- Turns the piston's stroke in a four-jaw gripper into equal radial motion of the jaws, in both directions.
- Datum: body's rear face, z = 0, jaws closed. From there it moves 5.2 mm forward.
- Piston: Ø12 pocket with its floor at z = 14. An M5 bolt reaches 7.5 mm past that floor.
- Body: guide bore Ø12 from z 25 to 28.7; lip seal for a Ø12 rod at z 22.2 to 25; wall at z = 29, which ends the closing stroke.
- Chamber: Ø22, with four radial channels 8.03 wide reaching r = 21. A cover closes it at z = 43. Entry is from the front.
- Jaws at 0, 90, 180 and 270°: T-grooves sloping 38.7° to the axis, floor at r = 16 where z = 32, nearer the axis further forward. Groove 8.4 wide, 3 deep; mouth 4.2 wide; lips 2.5 thick.
- Thrust at 6 bar: 754 N opening, 686 N closing, sometimes on two jaws only.
- 1,000 a year; greased, dry air.

Sliding under load on four slopes and through a seal needs a hard skin on a tough core. The cam is 16MnCr5: turned, milled to a cross, case-hardened, ground on the stem, and nickel plated against rust.

Stem and wings are one piece, so no joint lies between the guide and the slopes. The stem is 11.92 across, which leaves 0.035 of play once both sides are coated. A groove at its root gives the wheel a run-out.

The arms are 7.6 wide, to pass the 8.03 channels, with 3.5 radii where they meet. Each ends in a T: a flange 2.88 thick on a web 3.6 wide. The outer face opens the jaw and the two inner faces close it. There is 0.12 of play across the flange, since these faces aren't ground after hardening.

The cam is 8.5 thick, so at full stroke it stops 0.3 short of the cover. A 0.5 chamfer round its back leads it into the jaws' grooves.

The model, in FreeCAD:

```python
"""Wedge cam."""

import FreeCAD as App
import Part
from FreeCAD import Vector
import math

BODY_L = 44
EDGE = 0.3
WALL_Z = 29
STEM_HOLE_D = 12
THREADS = {3: (0.5, 2.5), 4: (0.7, 3.3), 5: (0.8, 4.2), 6: (1.0, 5.0)}
DRILL_POINT = 118
JAW_ANGLES = (0, 90, 180, 270)
SLOT_Z = 32
WEDGE_RATIO = 0.8  # jaw travel to piston travel
WEDGE_ANGLE = math.degrees(math.atan(WEDGE_RATIO))  # from the axis
WEDGE_R = 16  # radius of the jaw groove's floor at z = SLOT_Z; the cam's outer face lies half the play inside it
WEDGE_PLAY = 0.12  # wings and grooves are milled to size and run as hardened; the air holds them on one flank
GROOVE_H = 3
LIP_T = 2.5
WING_W, WEB_W, HUB_CLEAR = 7.6, 3.6, 0.3  # the cam's T-wing
CAM_D, CAM_T, CAM_ROOT_R = 32, 8.5, 3.5
CAM_LEAD = 0.5  # all round the cam's back, leads the wings into slots and grooves
STEM_D, STEM_Z = STEM_HOLE_D - 0.08, 14  # 0.035 of play once coated
STEM_LEAD_W, STEM_LEAD_L = 0.4, 0.7
STEM_RELIEF_D, STEM_RELIEF_W, STEM_RELIEF_RAMP = 11.6, 0.7, 0.3  # run-out for the grinding wheel
STEM_THREAD_DEPTH = 9
BOLT_M = 5

Z_AXIS = Vector(0, 0, 1)


def point_length(d):
    """The length of a twist drill's point."""
    return d / 2 / math.tan(math.radians(DRILL_POINT / 2))


def drill_depth(m, depth):
    return depth + 3 * THREADS[m][0]


def turned(profile):
    """A solid of revolution about Z from (diameter, z) corners."""
    points = [Vector(d / 2, 0, z) for d, z in profile]
    face = Part.Face(Part.makePolygon(points + points[:1]))
    return face.revolve(Vector(0, 0, 0), Z_AXIS, 360)


def tapped_hole(m, depth, sink_d):
    """A blind tapped hole with a countersunk mouth, from z = 0 down."""
    core, deep = THREADS[m][1], drill_depth(m, depth)
    return turned([(0, 0), (sink_d, 0), (m, (m - sink_d) / 2), (m, -depth), (core, -depth), (core, -deep), (0, -deep - point_length(core))])


def wedge_section():
    """The plane square to the wedge's slope. Its x runs across the wing, and its y from the outer face into the cam."""
    a = math.radians(WEDGE_ANGLE)
    x_dir = Vector(0, -1, 0)
    y_dir = Vector(-math.cos(a), 0, -math.sin(a))
    z_dir = Vector(math.sin(a), 0, -math.cos(a))
    return App.Placement(Vector(WEDGE_R, 0, SLOT_Z), App.Rotation(x_dir, y_dir, z_dir, "ZXY"))


bolt_thread = tapped_hole(BOLT_M, STEM_THREAD_DEPTH, BOLT_M + 2 * EDGE)
blank = turned([
    (0, STEM_Z), (STEM_D - 2 * STEM_LEAD_W, STEM_Z), (STEM_D, STEM_Z + STEM_LEAD_L), (STEM_D, WALL_Z - STEM_RELIEF_W),
    (STEM_RELIEF_D, WALL_Z - STEM_RELIEF_W + STEM_RELIEF_RAMP), (STEM_RELIEF_D, WALL_Z), (CAM_D, WALL_Z), (CAM_D, WALL_Z + CAM_T), (0, WALL_Z + CAM_T)])
blank = blank.rotated(Vector(0, 0, 0), Z_AXIS, 45)  # keeps the seam clear of the arms

# Turned blank, cut to four arms
bar = Part.makeBox(2 * CAM_D, WING_W, BODY_L, Vector(-CAM_D, -WING_W / 2, STEM_Z))
cross = bar.fuse(bar.rotated(Vector(0, 0, 0), Z_AXIS, 90)).removeSplitter()
roots = [e for e in cross.Edges if math.hypot(e.CenterOfMass.x, e.CenterOfMass.y) < WING_W]
cross = cross.makeFillet(CAM_ROOT_R, roots)
cam = blank.common(cross)
back = [f for f in cam.Faces if abs(f.CenterOfMass.z - WALL_Z) < 1e-4][0]
cam = cam.makeChamfer(CAM_LEAD, back.OuterWire.Edges)

# Each arm's slanted outer face, and the two grooves that leave a flange on a web
groove_y = GROOVE_H - WEDGE_PLAY / 2
cutters = [Part.makeBox(2 * WING_W, CAM_T, 4 * CAM_T, Vector(-WING_W, WEDGE_PLAY / 2 - CAM_T, -2 * CAM_T))]
for x in (WEB_W / 2, -WEB_W / 2 - WING_W):
    cutters.append(Part.makeBox(WING_W, LIP_T + HUB_CLEAR, 4 * CAM_T, Vector(x, groove_y, -2 * CAM_T)))
for a in JAW_ANGLES:
    place = App.Placement(Vector(0, 0, 0), App.Rotation(Z_AXIS, a)) * wedge_section()
    for cutter in cutters:
        cam = cam.cut(cutter.transformed(place.toMatrix()))

# Thread for the piston bolt
place = App.Placement(Vector(0, 0, STEM_Z), App.Rotation(Vector(1, 0, 0), 180))
cam = cam.cut(bolt_thread.transformed(place.toMatrix()))

result = cam
Part.show(result)
```
